A ring of sixteen M4 screws joins two aluminium parts of a robot arm, and it needs a cover that keeps out splashes and leaves nothing to catch a sleeve. It must come off for service without tools that scratch paint.

Measure along the arm from the housing's shoulder. The housing is Ø153 up to 0. From 0 to 10 mm it has a Ø142 lip, with the screw heads at 4 mm, up to 0.22 mm proud at their rims. A groove 2 mm deep runs into the shoulder between Ø142 and Ø147. From 10.5 to 25 mm the other part has a Ø149 seat, and then it is Ø153 again. The two parts don't move against each other. 500 a year.

Rubber can be stretched over the Ø153 housing and needs no fastener, so I make one closed ring. It is compression moulded in EPDM, which stands weather and cleaning water.

The ring fills the 25 mm between the shoulders and is moulded Ø152.2 outside. Stretched onto its seats it grows by nearly 0.8 mm, which brings it flush with the Ø153 on both sides. Moulded at Ø153 it would stand about 0.4 mm proud, an edge that can catch a sleeve. Inside it has two steps, Ø141.2 over the screws and Ø148.2 on the seat. Both are 0.8 mm under what they sit on, so the band grips all round. To go on, it stretches from Ø141.2 to Ø153, about 8%, which EPDM takes easily.

A foot 1.7 mm long stands in the 2 mm groove. It keeps the edge from being rolled up and closes the path to the screw heads. Over the seat the rubber is 2 mm thick.

The part in build123d (millimetres):

```python
"""Upper arm band. The housing's shoulder, from which the brief measures, is at z = -8; +z runs toward the other part."""

from dataclasses import dataclass
from functools import cache
from build123d import *

SUNK_HEAD, SUNK_RIM = {2.5: (4.7, 2), 4: (7.5, 3.2)}, 0.2  # DIN 965: head, socket
EDGE = 0.3
BAND_GRIP = 0.4


@dataclass(frozen=True)
class Coupling:
    """A spigot in a socket, clocked by a pin and drawn home by countersunk radial screws under a band. Radii; z = 0 lies the gap's width above the housing's shoulder, the socket lies below."""

    skin: float
    gap: float
    rim: float  # the band's seat on a link
    lip: float
    socket: float
    passage: float
    floor: float
    screw: float
    screw_length: float
    screws: int
    pin: float
    pin_circle: float
    cord: float
    rebate: float  # for the O-ring

    @property
    def seat(self):
        return self.lip - SUNK_RIM

    @property
    def head(self):
        return SUNK_HEAD[self.screw][0]


LIP_END = 2
BAND_FOOT, BAND_FOOT_DEPTH = 2.5, 2  # the unbroken groove that a band stands and seals in
RUNNING_GAP, WIPER, WIPER_WALL, WIPER_PRESS = 0.4, 2.4, 1, 0.6  # a seam band's lip wipes the housing's mouth
LARGE_COUPLING = Coupling(76.5, 8, 74.5, 71, 67.5, 55.5, -13, 4, 12, 16, 4, 61.5, 1.5, 2.2)
ELBOW_COUPLING = Coupling(63, 8, 58.5, 55, 51.5, 42, -13, 4, 12, 16, 3, 46.5, 1.5, 2.2)
UPPER_BAND = 25
ELBOW_BAND_END = 60.5


def section(points):
    """Half a section in the XZ plane. A corner is (r, z), (r, z, chamfer) or (r, z, "R", radius)."""
    with BuildSketch(Plane.XZ) as sketch:
        with BuildLine():
            Polyline([p[:2] for p in points], close=True)
        make_face()
        for r, z, *edge in points:
            if edge:
                corner = sketch.vertices().sort_by_distance((r, z, 0))[0]
                fillet(corner, edge[1]) if edge[0] == "R" else chamfer(corner, edge[0])
    return sketch.sketch


def band_bore(c, width=None):
    """From a band's top down its inside. A link's band has a width, a moving seam's has a lip; both are drawn into what they press on."""
    bore, foot = c.lip - BAND_GRIP, EDGE - c.gap - BAND_FOOT_DEPTH
    if width:
        return [(c.rim - BAND_GRIP, width - c.gap), (c.rim - BAND_GRIP, LIP_END), (bore, LIP_END), (bore, foot)]
    return [(bore + WIPER - WIPER_WALL, WIPER_PRESS), (bore, -WIPER), (bore, foot)]


def band_outline(c, width=None):
    inside = band_bore(c, width)
    (bore, foot), groove = inside[-1], c.lip + BAND_FOOT
    skin = c.skin - BAND_GRIP if width else c.skin  # a link's band grows by its grip when fitted, and is then flush
    top = [(skin, width - c.gap)] if width else [(ELBOW_BAND_END if c is ELBOW_COUPLING else c.skin, -RUNNING_GAP), (c.rim, -RUNNING_GAP), (c.rim, -WIPER), (bore + WIPER_WALL, -WIPER), (bore + WIPER, WIPER_PRESS)]
    return [*inside, (groove, foot), (groove, -c.gap), (skin, -c.gap), *top]


@cache
def make_band(c, width=None):
    with BuildPart() as band:
        revolve(section(band_outline(c, width)))
    return band.part


result = make_band(LARGE_COUPLING, UPPER_BAND)
```
